This is the last piece of a handling robot: it turns with the final reducer's output and carries the gripper. Angles count from one of the gripper's threads, anticlockwise as seen from the gripper.

- Reducer side: a flat output face, 137.95 mm across, standing 13 mm out of the fixed case. It has M6 threads 11 mm deep on a 122 circle, at 19° and 41° in every 60°, and an 8 mm pin hole on the same circle at 330°, midway between two gripper threads. Its grease room opens in the middle, 42 mm across, and must be filled and vented from the front. A bead of liquid sealant round it closes the joint.
- Gripper side: six M10 on a 125 circle and six on a 92, at the same angles; pairs of 8 mm dowel holes on both at 90° and 270°; a centring recess of 63 H7.
- A 6 mm gauge hole in the rim at 270°, its centre 4 mm ahead of the output face, marks zero.
- Load: 165 kg with its centre 300 mm ahead; 1,350 N m of twist at peak.
- Yearly need: 400.

Both faces must run true to one axis, so this is a turned disc, in C45 for threads that see many gripper changes. It is 150 mm across, which leaves 7.5 mm outside the outer M10 threads, and 20 mm thick. A 3 mm lip behind fits over the 138 mm output and centres it, well short of the fixed case.

All twelve M6 threads are used, with screws of class 12.9. At 15 kN each and a friction of 0.15 they hold 12 × 15,000 × 0.15 × 0.061 = 1,650 N m, above the 1,350 peak. Their heads sink 10 mm deep, clear of the gripper. Beside the outer dowel holes about 2.4 mm of wall remains. The M10 threads run right through, so the gripper's screws must reach in less than 20 mm: longer ones would press on the output face and jack the flange off it.

The recess is 8 mm deep. In its floor two M10 × 1 ports lead to a shallow 50 mm relief over the grease room, one to fill and one to vent.

The part in build123d (millimetres):

```python
"""Tool flange. z = 0 is the reducer's output face, +Z points to the gripper, and angles count from +X."""

import math
from typing import NamedTuple
from build123d import *

FLANGE_X = 225
STOCK = 4  # on cast faces that are machined
LEAD = 0.8  # lead-in of bores and spigots
DOWEL = (8, 20)
GAUGE_HOLE = (6, 10)  # reamed in both links of each joint: the setting gauge drops into the pair only at the joint's zero
PITCH = {3: 0.5, 4: 0.7, 5: 0.8, 6: 1, 8: 1.25, 10: 1.5, 12: 1.75, 16: 2, 20: 2.5, 24: 3}
CLEARANCE = {3: 3.4, 4: 4.5, 5: 5.5, 6: 6.6, 8: 9, 10: 11, 12: 13.5, 16: 17.5, 20: 22}
WAYS = {"+X": (1, 0, 0), "-X": (-1, 0, 0), "+Y": (0, 1, 0), "-Y": (0, -1, 0), "+Z": (0, 0, 1), "-Z": (0, 0, -1)}
ABOVE = (Align.CENTER, Align.CENTER, Align.MIN)
BELOW = (Align.CENTER, Align.CENTER, Align.MAX)


def facing(way, x=0, y=0, z=0):
    """The plane through a point that looks along an axis. Its own x is X, or Y on planes that look along X."""
    return Plane((x, y, z), x_dir=(0, 1, 0) if way[1] == "X" else (1, 0, 0), z_dir=WAYS[way])


def polar(radius, angle):
    return radius * math.cos(math.radians(angle)), radius * math.sin(math.radians(angle))


def circle_of(count, radius, start=0):
    return [polar(radius, start + 360 * k / count) for k in range(count)]


def corners(u, v):
    return [(u, v), (-u, v), (-u, -v), (u, -v)]


def outline(points, radius=0):
    """A face through corners (u, v), rounded by radius, or (u, v, radius of their own); a negative one is a chamfer."""
    ends = []
    for before, corner, after in zip(points[-1:] + points[:-1], points, points[1:] + points[:1]):
        r, at = corner[2] if len(corner) > 2 else radius, Vector(corner[:2])
        back, on = (Vector(before[:2]) - at).normalized(), (Vector(after[:2]) - at).normalized()
        half = math.radians(back.get_angle(on)) / 2
        run = r / math.tan(half) if r > 0 else -r
        ends.append((at + back * run, at + (back + on).normalized() * (r / math.sin(half) - r) if r > 0 else None, at + on * run))
    edges = []
    for (start, middle, end), following in zip(ends, ends[1:] + ends[:1]):
        if middle is not None:
            edges.append(Edge.make_three_point_arc(start, middle, end))
        elif start != end:
            edges.append(Edge.make_line(start, end))
        if (following[0] - end).length > 1e-6:
            edges.append(Edge.make_line(end, following[0]))
    return Face(Wire(edges))


def spin(plane, points, radius=0, mode=Mode.ADD):
    """Revolves an outline of (radius, height) about a plane's normal."""
    revolve(plane * (Plane.XZ * outline(points, radius)), Axis(plane.origin, plane.z_dir), mode=mode)


def post(plane, d, height, mode=Mode.ADD, at=((0, 0),)):
    """Cylinders that stand on a plane, or hang under it if the height is negative."""
    with Locations(plane), Locations(*at):
        Cylinder(d / 2, abs(height), align=ABOVE if height > 0 else BELOW, mode=mode)


class Facing(NamedTuple):
    """A round land: all that stands above the plane between two diameters is cut away."""
    face: Plane
    d: float
    inner: float = 0
    height: float = STOCK + 1
    at: tuple = ((0, 0),)

    def cut(self):
        if self.inner:
            spin(self.face, [(self.inner / 2, 0), (self.d / 2, 0), (self.d / 2, self.height), (self.inner / 2, self.height)], mode=Mode.SUBTRACT)
        else:
            post(self.face, self.d, self.height, Mode.SUBTRACT, self.at)


class Holes(NamedTuple):
    """Holes under the plane: "plain", "pocket" (flat floor), "reamed", "tapped" (blind) or "threaded" (through). sink: a counterbore (d, depth)."""
    face: Plane
    at: list
    d: float
    depth: float
    kind: str = "plain"
    sink: tuple = None
    fine: float = None

    @property
    def pitch(self):
        return self.fine or PITCH[self.d]

    @property
    def core(self):
        return math.ceil((self.d - self.pitch) * 10 - 0.01) / 10

    @property
    def drilled(self):
        return self.depth + 3 * self.pitch if self.kind == "tapped" else self.depth

    def cutters(self):
        with BuildPart() as hole:
            post(Plane.XY, self.d, -self.depth)
            if self.kind == "tapped":
                post(Plane.XY, self.core, -self.drilled)
            if self.sink:
                post(Plane.XY, self.sink[0], -self.sink[1])
        return [self.face.location * Pos(*at) * hole.solid() for at in self.at]

    def cut(self):
        add(self.cutters(), mode=Mode.SUBTRACT)

    def seats(self):
        """Where the screws' heads bear."""
        return [self.face.location * Pos(u, v, -self.sink[1] if self.sink else 0) for u, v in self.at]

    def threads(self):
        spot = lambda u, v, z: [round(c, 3) for c in self.face.from_local_coords((u, v, z))]
        return [{"male": False, "d": self.d, "pitch": self.pitch, "from": spot(u, v, 0), "to": spot(u, v, -self.depth)} for u, v in self.at if self.kind in ("tapped", "threaded")]


def machine(cuts):
    """Faces and bores one by one, then all holes at once."""
    holes = []
    for feature in cuts.values():
        if isinstance(feature, Holes):
            holes += feature.cutters()
        else:
            feature.cut()
    if holes:
        add(holes, mode=Mode.SUBTRACT)


CHAMFER = 0.5
SEAL_LEAD = (2, 6)  # DIN 3760: rise and length of the cone that opens a seal's lip


class Key(NamedTuple):
    """DIN 6885, with its depth in the shaft and in the hub. Form B has square ends, and bears over its whole length."""
    form: str
    width: float
    height: float
    length: float
    in_shaft: float
    in_hub: float

    @property
    def seat(self):
        return self.length + self.width * (self.form == "B")

    @property
    def way(self):
        return self.width, self.in_hub


KEYS = {20: Key("B", 6, 6, 16, 3.5, 2.8), 35: Key("A", 10, 6, 25, 3.7, 2.4), 50: Key("A", 14, 6, 32, 4, 2.1)}  # by shaft; the two larger take the low form


def stepped(start, steps, side=1, edge=CHAMFER, coned=()):
    """A profile (diameter, z) from steps (diameter, up to z), with its outer edges broken, or coned at the places named; side is -1 for a bore."""
    points, sizes = [], [None, *(d for d, _ in steps), None]
    for k, (d, end) in enumerate(steps):
        for neighbour, z, way in ((sizes[k], start, 1), (sizes[k + 2], end, -1)):
            free, (rise, length) = neighbour is None or (d - neighbour) * side > 2 * edge, SEAL_LEAD if z in coned else (edge, edge)
            points += [(d - 2 * rise * side, z), (d, z + length * way)][::way] if free and edge else [(d, z)]
        start = end
    return points


class Turned(NamedTuple):
    """A piece about Z: steps outside and inside, ring grooves outside and reliefs inside (diameter, from, to), the middles of keyseats along +X,
    the edges that are coned to open a seal's lip, and the chamfer of the bore."""
    start: float
    outside: list
    inside: list = None
    grooves: tuple = ()
    keyseats: tuple = ()
    coned: tuple = ()
    reliefs: tuple = ()
    mouth: float = CHAMFER

    @property
    def end(self):
        return self.outside[-1][1]

    @property
    def profile(self):
        return stepped(self.start, self.outside, coned=self.coned)

    def diameter_at(self, z):
        return next(d for d, end in self.outside if z < end)

    def key_at(self, z):
        return KEYS[round(self.diameter_at(z))]

    def key_face(self, z):
        return Plane((self.diameter_at(z) / 2, 0, z), x_dir=(0, 0, 1), z_dir=(1, 0, 0))

    def turn(self):
        inside = stepped(self.start, self.inside, -1, self.mouth) if self.inside else [(0, self.start), (0, self.end)]
        spin(Plane.XY, [(d / 2, z) for d, z in self.profile + inside[::-1]])
        for d, z0, z1 in self.grooves:
            Facing(Plane.XY.offset(z0), self.diameter_at(z0) + 2, d, z1 - z0).cut()
        for d, z0, z1 in self.reliefs:
            post(Plane.XY.offset(z0), d, z1 - z0, Mode.SUBTRACT)
        for z in self.keyseats:
            key = self.key_at(z)
            with BuildSketch(self.key_face(z)) as seat:
                SlotOverall(key.seat, key.width)
            extrude(seat.sketch, key.in_shaft, both=True, mode=Mode.SUBTRACT)


class Reducer(NamedTuple):
    """In the reducer's own frame, the carrier's output face is z = 0, and the case lies toward +z."""
    name: str
    ratio: float
    carrier: float
    case: float
    flange: float
    nose: float
    flange_span: tuple
    length: float
    races: tuple  # the main bearings' bore and outer diameter
    bore: float
    pinion: float
    crank_circle: float
    case_holes: tuple
    case_screw: int
    out_holes: tuple
    out_screw: int
    out_depth: float  # of the tapped holes; 0 where the screws pass through
    kg: float
    pilot: float = 0
    cover_holes: tuple = ()  # M5, in the flange
    input_races: tuple = ()  # of the input's two ball bearings in the carrier: outer diameter, width, and the front one's z
    out_dowels: tuple = ()
    case_dowels: tuple = ()
    tail: float = 0  # the close pilot behind the flange that centres a motor on the axis

    @property
    def stack(self):
        """Along z: the two main bearings' width, and the room between them."""
        width = round((self.length - self.nose) / 4)
        return width, self.nose + width, self.length - width

    @property
    def crank(self):
        return round(self.races[0] / 9)

    @property
    def cranks(self):
        return circle_of(3, self.crank_circle / 2, 60)

    @property
    def input_bearings(self):
        return [self.input_races[2], self.length - self.input_races[1]] if self.input_races else []

    @property
    def case_face(self):
        return Plane.XY.offset(self.flange_span[1])


T_REDUCER = Reducer("cycloidal reducer 57:1, 540 N m, with input shaft in ball bearings", 57, 138, 146, 146, 13, (13, 58), 58, (104, 122), 20, 22, 58,
                    tuple(at for angle in (15, 32.5, 50) for at in corners(*polar(67, angle))), 6, tuple(polar(61, 60 * k + s) for k in range(6) for s in (19, 41)), 6, 11, 6,
                    input_races=(42, 12, 13), out_dowels=(polar(61, 30),), case_dowels=(polar(67, 0),))


def gauge_hole(face, depth=GAUGE_HOLE[1]):
    return Holes(face, [(0, 0)], GAUGE_HOLE[0], depth, "reamed")


T_OUTPUT_X = FLANGE_X - 20
FLANGE_D, FLANGE_RECESS, FLANGE_LIP = 150, (63, 8), 3
FLANGE_THICKNESS = FLANGE_X - T_OUTPUT_X
TOOL_FLANGE = Turned(-FLANGE_LIP, [(FLANGE_D, FLANGE_THICKNESS)])
FLANGE_BACK = [(T_REDUCER.carrier + 2 * CHAMFER, -FLANGE_LIP), (T_REDUCER.carrier, CHAMFER - FLANGE_LIP), (T_REDUCER.carrier, 0), (50, 0), (50, 2), (0, 2)]
FLANGE_FRONT = [(0, FLANGE_THICKNESS - FLANGE_RECESS[1]), (FLANGE_RECESS[0], FLANGE_THICKNESS - FLANGE_RECESS[1]), (FLANGE_RECESS[0], FLANGE_THICKNESS - LEAD), (FLANGE_RECESS[0] + 2 * LEAD, FLANGE_THICKNESS)]
TOOL_FACE = facing("+Z", z=FLANGE_THICKNESS)
FLANGE_HOLES = {
    "tool threads": Holes(TOOL_FACE, circle_of(6, 62.5) + circle_of(6, 46), 10, FLANGE_THICKNESS, "threaded"),
    "tool dowels": Holes(TOOL_FACE, circle_of(2, 62.5, 90) + circle_of(2, 46, 90), 8, 10, "reamed"),
    "carrier screws": Holes(TOOL_FACE, T_REDUCER.out_holes, CLEARANCE[6], FLANGE_THICKNESS, sink=(11, 10)),
    "carrier pin": Holes(facing("-Z"), T_REDUCER.out_dowels, DOWEL[0], DOWEL[1] / 2, "reamed"),
    "twist gauge hole": gauge_hole(facing("-Y", 0, -FLANGE_D / 2, 4), 6),
    "grease ports": Holes(TOOL_FACE.offset(-FLANGE_RECESS[1]), circle_of(2, 12, 20), 10, FLANGE_THICKNESS - FLANGE_RECESS[1] - 2, "threaded", fine=1),
}

with BuildPart() as flange:
    spin(Plane.XY, [(d / 2, z) for d, z in stepped(TOOL_FLANGE.start, TOOL_FLANGE.outside) + FLANGE_FRONT[::-1] + FLANGE_BACK[::-1]])
    machine(FLANGE_HOLES)

result = flange.part
```
